Design the piece that leads the wire rope of a hand hoist onto the middle of its drum.

- Datum: drum axis at x = 0, y = 0; x toward the rope, y up, z along the axis.
- The barrel runs from z = -26 to z = 13.5. The rope is 5.6 mm and leaves downward at about x = 33, z = -6.
- The frame's foot gives a flat seat at y = -139. A lug stands 7.5 mm down from it, 15 mm long in x and 13.6 mm wide in z, centred on x = 17, z = -6.
- A plate screwed to the lug clamps the guide against the seat, as far out as x = 25.5.
- When the rope winds at the ends of the barrel it presses sideways with up to 600 N.
- The rope must have room to wander outward, to about x = 55, when the pull is off line.
- Wet and gritty; the rope slides on it under load.
- Quantity: 5,000 a year.

A closed link does both jobs: one end fits round the lug, and the rope runs through the rest.

- **Rod:** 8 mm round. It stands 0.5 mm proud of the 7.5 mm lug, so the plate squeezes the rod and not the lug. Its round section gives the rope no edge to run on.
- **Slot:** 14 mm wide, 0.2 mm a side over the lug. It reaches from x = 4 to x = 61.
- **Strength:** the rope normally pushes 7.5 mm beyond the clamp, and 29.5 mm when it wanders to x = 55. If one leg takes everything there, 600 × 29.5 / 50 = 354 MPa, which the hardened rod carries.
- **Material:** 23MnB4, bent soft, then hardened to resist the sliding rope, and zinc plated.
- **Joint:** the ends are butt welded in a straight leg at x = 17. There the weld lies under the clamp plate, away from the rope and from both bends.

The model, in CadQuery:

```python
"""Rope guide, lying flat.

The origin is the centre of the near bend, at x = 11, y = -143, z = -6 from the drum axis.
X is the brief's x, Y its -z and Z its y (up).
"""

import cadquery as cq

GUIDE_D, GUIDE_R, GUIDE_L = 8, 11, 43


rods = (
    cq.Workplane("YZ")
    .pushPoints([(GUIDE_R, 0), (-GUIDE_R, 0)])
    .circle(GUIDE_D / 2)
    .extrude(GUIDE_L)
)
near_bend = (
    cq.Workplane("YZ")
    .center(0, 0)
    .moveTo(GUIDE_R, 0)
    .circle(GUIDE_D / 2)
    .revolve(180, (0, 0, 0), (0, 1, 0))
)
far_bend = (
    cq.Workplane("YZ", origin=(GUIDE_L, 0, 0))
    .moveTo(-GUIDE_R, 0)
    .circle(GUIDE_D / 2)
    .revolve(180, (0, 0, 0), (0, 1, 0))
)

result = rods.union(near_bend).union(far_bend)
```
